Two drives in a robot's calf work its ankle through cranks and upright rods, and one bracket must hold both in the shin. Taking the knee axis as origin, with y forward and z up, their outputs face backward at y = −42, at z = −140 and −222. Each drive has an 80 mm body, a front face at y = −36 with six M3 threads on 73 mm, six more screw heads between them that should stay within reach, and a 58 mm seal round its output; the cranks sweep just behind y = −42. The shin offers six M4 threads in the plane y = −15, at x = ±34 and z = −103, −181 and −259, and the calf is up to 98 mm wide. Each drive peaks at 97 N m, which puts 2.8 kN on its rod, both at times in the same direction; 800 brackets a year.

The drives stand only 82 mm apart, so I put both in one piece, a figure of eight milled from 6061 plate on both sides. Two separate rings wouldn't fit: only 2 mm is left between the pockets.

Each drive slides into an 80 mm pocket with a 2.5 mm wall and is screwed to a 4 mm plate at its rear. With button heads 1.65 mm high on that plate, 0.35 mm remains to the crank. With a plate 0.5 mm thicker, the heads would touch it. Six 5.2 mm holes round each output leave the drive's other screws open to a driver.

Six round ears, 6 mm thick, lie on the shin's seats. With both rods pulling, 5.5 kN / 6 = 0.92 kN comes on each M4, or about 105 MPa in shear if friction gave nothing. The rods run behind the seats, so the screws also take some pull. The ears run into the sleeves with 4.2 mm radii, which a cutter leaves anyway.

CAD program (build123d, mm):

```python
"""Ankle cradle."""

import math
from dataclasses import dataclass
from build123d import *

CLEAR = {2.5: 2.9, 3: 3.4, 4: 4.5, 5: 5.5, 6: 6.6}  # ISO 273 medium
COUNTERBORE = {2.5: 5.2, 3: 6.5, 4: 7.8, 5: 10.5, 6: 11}
SLIDE = 0.1
FLOAT = 0.2
SEAL_W = 4
ENCODER_T = 3.5
NIP = 0.1
SHIELD_T, PAD_T, BOARD_T, BOARD_ROOM = 1.5, 0.5, 1.6, 5.5
CAP_T = 1.5
HOLDER_LENGTH = 8
STAGE_EFFICIENCY = 0.97
GEAR_PLAY = 0.2
BOSS_H = 4
PHASE_ANGLE = 270
MOUNT_ANGLES = OUTPUT_ANGLES = (30, 90, 150, 210, 270, 330)
MOUNT_T = 4


@dataclass(frozen=True)
class Stage:
    """One planetary stage with a fixed ring gear."""
    module: float
    sun: int
    ring: int
    planets: int
    face: float
    plate: float  # room for its carrier

    ratio = property(lambda g: 1 + g.ring / g.sun)
    sun_d = property(lambda g: g.module * g.sun)
    ring_d = property(lambda g: g.module * g.ring)
    width = property(lambda g: g.face + 2 * GEAR_PLAY)


@dataclass(frozen=True)
class Drive:
    name: str
    d: float  # housing
    proud: float  # output face ahead of the clamp ring
    motor: tuple  # stator outside, stack, length over windings, stator bore, rotor bore, bare rim
    torque: tuple  # motor: rated N m, peak N m, rpm
    stages: tuple  # from the motor to the output
    roller: tuple  # crossed roller bearing: bore, outside, width, rollers' circle
    seal: tuple  # bore, outside
    gear: tuple  # reducer: outside, length ahead of the windings
    bearings: tuple  # of the rotor: front, rear
    shank: float  # of the first sun gear
    tube: tuple  # cable tube: outside, bore
    output: tuple  # bolt circle, thread, thread depth
    dowels: tuple  # on the output's bolt circle: diameter, length, depth in the flange, angles
    carrier: tuple  # bolt circle, screw, length, depth of the head's seat, drive boss
    clamp: tuple  # clamp ring: bolt circle, screw, length, angles
    mount: float  # bolt circle of six M3 in the front face
    rear: tuple  # bolt circle, screw
    cap_d: float
    board: tuple  # diameter, bolt circle, middle hole
    encoders: tuple  # outside of the output's ring; inside and outside of the rotor's
    leads: tuple  # phase leads: radius, degrees apart, diameter
    socket: tuple  # with its plug: long, wide, high, radius of the plug's end, peak amps
    grams: tuple  # stack, windings, magnets, outer ring, inner ring, reducer case, carrier, sun

    body = property(lambda s: s.d - SLIDE)
    front = property(lambda s: -s.proud)
    roller_front = property(lambda s: s.front - SEAL_W)
    clamp_back = property(lambda s: s.roller_front - 1)
    face = property(lambda s: s.clamp_back - NIP)
    gear_front = property(lambda s: s.roller_front - s.roller[2])
    gear_back = property(lambda s: s.gear_front - s.gear[1])
    rib = property(lambda s: s.gear_back + 2.5)
    gear_end = property(lambda s: s.gear_front - sum(g.width + g.plate for g in s.stages))
    nose = property(lambda s: s.gear_end - 0.5 - BALL_BEARINGS[s.bearings[0]][2])
    tip = property(lambda s: s.gear_end - 0.3)
    hollow = property(lambda s: s.tube[0] + 1)
    overhang = property(lambda s: (s.motor[2] - s.motor[1]) / 2)
    stack_front = property(lambda s: s.gear_back - 1 - s.overhang)
    stack_back = property(lambda s: s.stack_front - s.motor[1])
    back = property(lambda s: s.stack_back - s.overhang - 2.5)
    cap_seat = property(lambda s: s.back - SHIELD_T)
    board_z = property(lambda s: s.cap_seat - 1.5 - PAD_T)
    encoder_z = property(lambda s: s.board_z + 1.5)
    bearing_z = property(lambda s: s.encoder_z + ENCODER_T + 1.5)
    recess = property(lambda s: s.encoders[2] + 1.4)  # in the end shield, round the encoders
    plug_z = property(lambda s: s.board_z - BOARD_T - s.socket[2] / 2)
    end = property(lambda s: s.board_z - BOARD_T - BOARD_ROOM - CAP_T)
    bearing = property(lambda s: s.bearings[1])
    shaft = property(lambda s: BALL_BEARINGS[s.bearing][0])
    nose_d = property(lambda s: BALL_BEARINGS[s.bearings[0]][0])
    tube_end = property(lambda s: s.board_z - BOARD_T + FLOAT)
    carrier_thread = property(lambda s: BOSS_H + s.stages[-1].plate)
    phase_angles = property(lambda s: [PHASE_ANGLE + k * s.leads[1] for k in (1, 0, -1)])
    socket_r = property(lambda s: s.socket[3] - s.socket[0] / 2)
    holder_r = property(lambda s: s.socket[3] - HOLDER_LENGTH / 2)
    ratio = property(lambda s: math.prod(g.ratio for g in s.stages))
    gain = property(lambda s: s.ratio * STAGE_EFFICIENCY ** len(s.stages))
    rated = property(lambda s: int(s.torque[0] * s.gain))
    peak = property(lambda s: int(s.torque[1] * s.gain))
    speed = property(lambda s: int(6 * s.torque[2] / s.ratio))


MEDIUM = Drive("Medium", d=80, proud=6, motor=(70, 10, 20, 51, 40, 2), torque=(0.75, 2.1, 4500),
               stages=(Stage(0.4, 42, 90, 4, 2, 1.2), Stage(0.5, 36, 100, 4, 2.6, 1.2), Stage(0.6, 30, 98, 4, 5, 1.7)),
               roller=(40, 65, 10, 52), seal=(50, 58), gear=(65, 10), bearings=(6704, 6803), shank=16, tube=(13, 12), output=(31, 4, 9.2), dowels=(4, 12, 7, (60, 300)),
               carrier=(31, 4, 12, 9, 7), clamp=(73, 2.5, 8, range(0, 360, 60)), mount=73, rear=(75, 2.5), cap_d=68, board=(63, 52, 14.5), encoders=(24, 31, 36),
               leads=(29, 21, 1.8), socket=(18, 14, 5.4, 30, 40), grams=(89, 103, 72, 93, 67, 86, 72, 44))
ANKLE_DRIVE_Y, ANKLE_DRIVE_Z = -42, (-140, -222)
CRADLE_SEAT, CRADLE_EAR_X, CRADLE_EAR_Z, CRADLE_EAR_T = -15, 34, (-103, -181, -259), 6
BUTTON_HEADS = {2.5: (4.7, 1.5, 1.5), 3: (5.7, 1.65, 2), 4: (7.6, 2.2, 2.5), 5: (9.5, 2.75, 3), 6: (10.5, 3.3, 4)}  # ISO 7380: head, height, key
BALL_BEARINGS = {6702: (15, 21, 4, 16.8), 6704: (20, 27, 4, 22.4), 6801: (12, 21, 5, 14.9), 6802: (15, 24, 5, 17.9), 6803: (17, 26, 5, 19.9), 6804: (20, 32, 7, 23.8),
                 6905: (25, 42, 9, 30.3)}  # bore, outside, width, inner ring's shoulder
UP, DOWN = (Align.CENTER, Align.CENTER, Align.MIN), (Align.CENTER, Align.CENTER, Align.MAX)
ADD = Mode.ADD
CUT = Mode.SUBTRACT
X, Y, Z = Vector(1, 0, 0), Vector(0, 1, 0), Vector(0, 0, 1)
HERE = Location()
OVER = Rot(180, 0, 0)
BOTH = (1, -1)


def facing(point, normal, across=None):
    """A frame at the point, with its z along the normal."""
    return Location(Plane(point, x_dir=across, z_dir=normal))


def polar(radius, angle):
    return radius * math.cos(math.radians(angle)), radius * math.sin(math.radians(angle))


def circle_of(pcd, angles, z=0, at=HERE, flip=False):
    """Frames on a bolt circle; flip turns their z over."""
    return [at * Pos(*polar(pcd / 2, a), z) * (OVER if flip else HERE) for a in angles]


def within(frame, spots):
    return [frame * spot for spot in spots]


def lifted(spots, by):
    return [spot * Pos(0, 0, by) for spot in spots]


def outline(points):
    """A face through points (u, v) or (u, v, corner radius)."""
    with BuildSketch() as sketch:
        Polygon(*[p[:2] for p in points], align=None)
        for u, v, radius in (p for p in points if len(p) > 2 and p[2]):
            fillet(sketch.vertices().sort_by_distance((u, v, 0))[0], radius)
    return sketch.sketch.face()


def prism(shape, plane, low, high, mode=ADD):
    face = outline(shape) if isinstance(shape, (tuple, list)) else shape
    extrude(plane.offset(min(low, high)) * face, abs(high - low), dir=plane.z_dir, mode=mode)


def along_y(shape, low, high, mode=ADD):
    """Extrudes an outline in (x, z)."""
    prism(shape, Plane.XZ, -low, -high, mode)


def disc(d, low, high, at=HERE, mode=ADD):
    with Locations(at * Pos(0, 0, min(low, high))):
        Cylinder(d / 2, abs(high - low), align=UP, mode=mode)


def posts(spots, d, depth, mode=ADD):
    """Cylinders from each frame down its z."""
    with Locations(*spots):
        Cylinder(d / 2, depth, align=DOWN, mode=mode)


def drill(spots, d, depth):
    posts(spots, d, depth, CUT)


def pass_screws(spots, size, grip, sunk=0):
    """Clearance holes under screw heads that lie at the frames, counterbored if sunk."""
    drill(lifted(spots, 0.01), CLEAR[size], grip + 0.02)
    if sunk:
        drill(lifted(spots, sunk), COUNTERBORE[size], sunk)


def mount_screws(s, at):
    """Where the heads lie of the screws that hold a drive whose output face is at the frame."""
    return circle_of(s.mount, MOUNT_ANGLES, s.front + MOUNT_T, at)


def seat_drive(s, at, depth):
    """The pocket of a medium or small drive, the opening for its output, and its screws' holes."""
    disc(s.d, s.front, s.front - depth, at, CUT)
    disc(s.seal[0] + 2, s.front, s.front + MOUNT_T, at, CUT)
    pass_screws(mount_screws(s, at), 3, MOUNT_T)


def clamp_screws(s):
    return circle_of(s.clamp[0], s.clamp[3], s.front - BUTTON_HEADS[s.clamp[1]][1] - 0.2)


ANKLE_DRIVES = [facing((0, ANKLE_DRIVE_Y, z), -Y, Z) for z in ANKLE_DRIVE_Z]
CRADLE_SPOTS = [facing((i * CRADLE_EAR_X, CRADLE_SEAT, z), -Y, X) for z in CRADLE_EAR_Z for i in BOTH]

front = ANKLE_DRIVE_Y + MEDIUM.proud - MOUNT_T
with BuildSketch() as ears:
    with Locations(*[(0, z) for z in ANKLE_DRIVE_Z]):
        Circle(MEDIUM.d / 2 + 2.5)
    with Locations((0, CRADLE_EAR_Z[1])):
        Rectangle(44, 30)
    fillet(ears.vertices().filter_by(lambda v: abs(abs(v.X) - 22) < 0.01), 4.5)
    sleeves = ears.sketch.face()
    for i in BOTH:  # a round ear for each screw
        for root, z in zip((ANKLE_DRIVE_Z[0], CRADLE_EAR_Z[1], ANKLE_DRIVE_Z[1]), CRADLE_EAR_Z):
            SlotCenterPoint((i * CRADLE_EAR_X / 2, (root + z) / 2), (i * CRADLE_EAR_X, z), 12)
    offset(amount=4.2)
    offset(amount=-4.2)
with BuildPart() as cradle:
    along_y(sleeves, front, CRADLE_SEAT)
    along_y(ears.sketch.face(), CRADLE_SEAT - CRADLE_EAR_T, CRADLE_SEAT)
    for frame in ANKLE_DRIVES:
        seat_drive(MEDIUM, frame, 30)
        drill(lifted(within(frame, clamp_screws(MEDIUM)), 2 * MOUNT_T), COUNTERBORE[2.5], 2 * MOUNT_T)  # over the clamp ring's screws
    pass_screws(lifted(CRADLE_SPOTS, CRADLE_EAR_T), 4, CRADLE_EAR_T)

result = cradle.part
```
